- Sets the distance between a bearing and a belt pulley on a hollow shaft, and turns with them at up to 3,640 rpm.
- Datum: the bearing's outer face, measured toward the shaft's end.
- Shaft: 39.98 mm across, rising to 40.02 mm in the last millimetre before the bearing. The part is slid on over its end, past a circlip groove.
- Bearing: the inner ring's face reaches from 40 to 45.5 mm across. The outer ring stands still and must not be touched.
- A fixed retaining plate round it has a 56 mm hole.
- Pulley: 13 mm wide. Behind it a 1.75 mm circlip bears on the groove's far wall, at 31.85 mm.
- End play of the whole stack: 0.1 to 0.3 mm.
- The pulley is keyed, so no torque passes here; up to 200 N of push during fitting.
- Oil mist and dust. 400 a year.

The stack leaves 31.85 − 1.75 − 13 = 17.1 mm. A length of 17 mm gives 0.1 mm of play, the least allowed, so the tolerance runs only to the short side.

The outside is 45 mm, which keeps the end face on the bearing's inner ring and 5.5 mm clear of the retaining plate. The bore of 40.2 mm slides freely over the shaft. A 0.5 mm chamfer at the bearing end, which goes on first, leads it over the shaft's end and the groove.

The load is trifling: 200 N on the 257 mm² left beside the chamfer is 0.8 MPa.

Stainless 304 tube needs no coating against the oil mist, and so nothing is added to the length that sets the play. The piece is faced, bored and parted in the lathe, then tumbled to take off the burrs.

The part in OpenSCAD (millimetres):

```openscad
// Shaft spacer.

$fn = 96;

LEAD_IN = 0.5;
PULLEY_AT = 17;
SHAFT_D = 45;

SPACER_BORE = 40.2;

module spacer() {
    rotate_extrude()
        polygon([
            [SPACER_BORE / 2 + LEAD_IN, 0],
            [SHAFT_D / 2, 0],
            [SHAFT_D / 2, PULLEY_AT],
            [SPACER_BORE / 2, PULLEY_AT],
            [SPACER_BORE / 2, LEAD_IN]
        ]);
}

spacer();
```
